Design the wall that presses a stack of insulated busbars against a fixed wall opposite. Datum is the centre of its inner face. The stack is 111 mm high and bears on that face over 110 mm. Flat rails lie above and below, 116 mm apart, and the wall is fixed to both at 20.75 mm outside the datum face, 120 and 360 mm either side of mid-length. There's 34 mm of room outward.

The stack holds 4.5 mm of film that may settle by 2%, and at least 2 kN must remain on it afterwards. The assembly press can hold the wall against the stack while the fixing holes are drilled. A short circuit pushes outward with 26 N per mm of length. The bars' heat leaves through this wall. Its joints to the rails must be tight to dust and splashes, and end seals bear on its end faces, 412.5 mm from the middle, 2.5 mm outside the datum face. 2,000 a year.

The wall has to be spring, beam and heat path at once. An extrusion in 6063-T6 does all three in one piece, with 3 mm flanges turned outward to meet the rails.

The short circuit sets the web: 26 N/mm over 110 mm of height, on a 113 mm span, bends 4 mm of metal to 141 MPa, under the proof stress of 170.

The inner face is crowned by 0.4 mm. Pressed flat and fixed so, it bears on the stack with about 7.8 kN. Film settling of 0.09 mm takes nearly a quarter of that and leaves about 6 kN. A flat web would have nothing left.

A 1 mm radius groove along each flange holds sealant. It lies 2.5 mm from the inner face, so it comes out under the end seals. Outside, 43 fine ribs, 0.5 mm high, add some surface. Length is 825 mm; the eight fixing points have 6.6 mm holes.

The model, in CadQuery:

```python
"""Side channel."""

import math

import cadquery as cq

HEIGHT = 294
LENGTH = 830
WALL = 3
ROOT_R = 0.8
WEB = 4  # of the channels
CROWN = 0.4  # inside the side channel's web, which springs back as the film settles
FLANGE_X = 44  # edge of the side flanges, from the middle
RIB_PITCH, RIB_R, RIB_H, RIB_COUNT = 2.5, 0.8, 0.5, 43
SEAM_X, SEAM_R = 2.5, 1  # sealant groove along each flange, from the web's inner face
END_GAP = 2.5  # taken off LENGTH at each end, to make room for the end seals
BLOCK_H = 25
BAR_W, BAR_T = 110, 4
EARTH_T = 2
FILM = 0.5  # two layers of 0.25
LINER_T = 0.5
RIVET_HOLE = 6.6
RIVET_X, RIVET_PITCH, RIVET_COUNT = 32, 240, 4
POLES = ["L1", "L2", "L3", "N"]
WRAPPED_T = BAR_T + 2 * FILM
STACK = LINER_T + len(POLES) * WRAPPED_T + EARTH_T
WEB_X = STACK / 2
BODY_L = LENGTH - 2 * END_GAP
COVER_BACK = BLOCK_H + WALL  # the face that the side flanges lie on
CHANNEL_H = HEIGHT / 2 - WALL - COVER_BACK
RIB_Z = [(i - (RIB_COUNT - 1) / 2) * RIB_PITCH for i in range(RIB_COUNT)]
RIVET_Y = [(i - (RIVET_COUNT - 1) / 2) * RIVET_PITCH for i in range(RIVET_COUNT)]
CHANNEL_RIVETS = [(RIVET_X - WEB_X, y) for y in RIVET_Y]


def side_section():
    """A ribbed web, its inner face on x = 0, with two flanges.

    A leaf spring, drawn free, its crown standing 0.4 mm into the stack. Riveted flat, it clamps the stack with about 8 kN.
    """
    tip_x = FLANGE_X - WEB_X
    outer_z = CHANNEL_H / 2
    inner_z = outer_z - WALL

    # Each rib runs into the web through a root fillet on either side
    rise = RIB_R + ROOT_R - RIB_H
    foot_z = math.sqrt((RIB_R + ROOT_R) ** 2 - rise**2)
    share = RIB_R / (RIB_R + ROOT_R)
    blend_x = WEB + RIB_H - RIB_R + rise * share
    blend_z = foot_z * share

    section = (
        cq.Workplane("XZ")
        .moveTo(0, -BAR_W / 2)
        .threePointArc((-CROWN, 0), (0, BAR_W / 2))
        .lineTo(0, outer_z)
        .lineTo(tip_x, outer_z)
        .lineTo(tip_x, inner_z)
        .lineTo(WEB + ROOT_R, inner_z)
        .tangentArcPoint((WEB, inner_z - ROOT_R), relative=False)
    )
    for z in reversed(RIB_Z):
        section = (
            section.lineTo(WEB, z + foot_z)
            .tangentArcPoint((blend_x, z + blend_z), relative=False)
            .threePointArc((WEB + RIB_H, z), (blend_x, z - blend_z))
            .tangentArcPoint((WEB, z - foot_z), relative=False)
        )
    return (
        section.lineTo(WEB, ROOT_R - inner_z)
        .tangentArcPoint((WEB + ROOT_R, -inner_z), relative=False)
        .lineTo(tip_x, -inner_z)
        .lineTo(tip_x, -outer_z)
        .lineTo(0, -outer_z)
        .close()
    )


length = BODY_L

seams = (
    cq.Workplane("XZ")
    .pushPoints([(SEAM_X, -CHANNEL_H / 2), (SEAM_X, CHANNEL_H / 2)])
    .circle(SEAM_R)
    .extrude(length, both=True)
)
holes = (
    cq.Workplane("XY")
    .pushPoints(CHANNEL_RIVETS)
    .circle(RIVET_HOLE / 2)
    .extrude(CHANNEL_H, both=True)
)

result = side_section().extrude(length / 2, both=True).cut(seams).cut(holes)
```
